Each of a pump's two shafts carries a locating bearing and then a timing gear, drawn together by one lock nut. A spacer between them passes the clamping force on. Positions run from the bearing's end face.
- Shaft: 25 mm up to 7.5 mm from the bearing, then down to 22 mm at 9 mm.
- Bearing inner ring: 25 mm bore, about 33 mm over its end face. The outer ring must not be touched.
- Gear side: a flat steel face, 10.5 mm from the bearing.
- A fixed plate with a 45 mm hole surrounds the place.
- Clamping force: take 10 kN, steady, at 3,000 rpm, in oil mist.
- Needed: 2,000 a year.

Only squeezing loads this ring, but its end faces decide how square the gear and the bearing sit. I turn it from C45 bar, bore it in the same chucking, and face it to length.

It is 10.5 mm long, so it reaches past the shaft's step. The nut's force then goes through the ring into the bearing and does not stop on the shaft.

The outside is 32 mm. That covers most of the inner ring's face, stays off the outer ring, and leaves 6.5 mm to the fixed plate all round. The section is π/4 × (32² − 25²) = 313 mm², so 10 kN gives 32 MPa. Plain C45 carries that without hardening.

The model, in build123d:

```python
"""Gear spacer."""

from build123d import *

JOURNAL_D = 25
SPACER_D = 32
S_RETAINER = 44
S_SLINGER = 54.5


def turn(*profile, mode=Mode.ADD):
    """Revolves a closed profile of (diameter, z) about Z."""
    with BuildSketch(Plane.XZ) as section:
        Polygon(*[(d / 2, z) for d, z in profile], align=None)
    revolve(section.sketch, Axis.Z, mode=mode)


def ring(bore, outside, z0, z1, mode=Mode.ADD):
    turn((bore, z0), (outside, z0), (outside, z1), (bore, z1), mode=mode)


bore = JOURNAL_D
outside = SPACER_D
height = S_SLINGER - S_RETAINER

with BuildPart() as part:
    ring(bore, outside, 0, height)

result = part.part
```
